Two sealed electronics boxes must leave a survey boat together, through a hatchway of 320 x 216 mm, without being opened. Design their carrier. The hatchway's corners have radii of 28 mm at its fore end and 48 mm at its aft end.

Measure aft from a pair of M4 threads at x = 0, y = ±101, which are in easy reach. The far end is not: there, two fixed shoulder studs stand at x = 269, y = ±70, with shoulders 5 mm across and 5.5 high under 9 mm heads.

The boxes are 120 mm long and 190 wide, centred at x = 46 and 170. Their undersides have M4 threads at ±53 and ±88 from each centre. Motor leads rise at x = 242, within 50 mm of the centre line, and must not have to be threaded through anything. Boxes and contents weigh about 3 kg and see 10 g. The air inside can be damp.

Only one end can be reached, so the tray works as a sled. Two forks at the far end slide under the studs, and two screws then hold the ears at the near end. The fork slots are 5.6 mm wide and open aft. The bay between the forks is open too, so the motor leads stay put when the tray leaves.

It is one flat plate of 5052-H32, laser-cut, then countersunk from below for the eight box screws, and left bare, as the alloy stands damp air. At 292 x 214 mm over the ears it passes the hatchway with 1 mm a side and, between the rounded corners, about 7 mm of play fore and aft. Behind the ears it narrows to the width of the boxes.

The 5 mm thickness takes the box screws' heads flush with the underside and leaves 0.5 mm under the stud heads for easy sliding. At 10 g, boxes and tray load each fork with about 75 N, 39 mm from its root. That is 2.9 N m on 37 x 5 mm, or 19 MPa.

CAD program (CadQuery, mm):

```python
"""Electronics tray. A sled: it goes in through the hatch with both boxes, its forks slide under two studs, and two screws hold its ears. No lead passes through it. x runs aft from the boat's bow: the brief's x = 0 is x = 661 here. z = 0 is the underside."""

import cadquery as cq

SIDES = (-1, 1)  # port, starboard
CLEAR = {2: 2.4, 2.2: 2.6, 3: 3.4, 4: 4.5, 5: 5.5, 6: 6.6, 12: 12.3}
TRAY_T, TRAY_FROM, TRAY_TO, TRAY_W, TRAY_SCREW, TRAY_STUD = 5, 645, 937, 190, (661, 101), (930, 70)
CONTROL_X, POWER_X = 707, 831  # centres of the near and the far box
BOX_L = 120
BOX_SCREWS = (106, 176)


def corners(length, width):
    return [(a * length / 2, b * width / 2) for a in SIDES for b in SIDES]


TRAY_SPOTS = [(x, side * y) for x, y in (TRAY_SCREW, TRAY_STUD) for side in SIDES]
TRAY_BOX_SPOTS = [(centre + x, y) for centre in (POWER_X, CONTROL_X) for x, y in corners(*BOX_SCREWS)]

half, (ear_x, ear_y), (stud_x, stud_y), end = TRAY_W / 2, TRAY_SCREW, TRAY_STUD, POWER_X + BOX_L / 2
outline = [(TRAY_FROM, ear_y + 6), (ear_x + 12, ear_y + 6), (ear_x + 24, half), (end, half), (end + 16, stud_y + 12), (TRAY_TO, stud_y + 12)]

# the phase leads rise between the forks
gap = (
    cq.Workplane("XY")
    .center(TRAY_TO, 0)
    .rect(2 * (TRAY_TO - end), 2 * (stud_y - 12))
    .extrude(TRAY_T)
    .edges("|Z")
    .fillet(6)
)

tray = (
    cq.Workplane("XY")
    .polyline(outline[::-1] + [(x, -y) for x, y in outline])
    .close()
    .extrude(TRAY_T)
    .edges("|Z")
    .edges("not >X")
    .fillet(5)
    .edges("|Z")
    .edges(">X")
    .fillet(3)
    .cut(gap)
)
tray = (
    tray.pushPoints([(TRAY_TO, side * stud_y) for side in SIDES])
    .slot2D(2 * (TRAY_TO - stud_x) + 5.6, 5.6)
    .cutThruAll()
)
tray = tray.pushPoints(TRAY_SPOTS[:2]).circle(CLEAR[4] / 2).cutThruAll()

# ISO 10642 screws, from the underside
tray = (
    tray.faces("<Z")
    .workplane(origin=(0, 0, 0))
    .pushPoints(TRAY_BOX_SPOTS)
    .cskHole(CLEAR[4], 2.24 * 4, 90)
)

result = tray
```
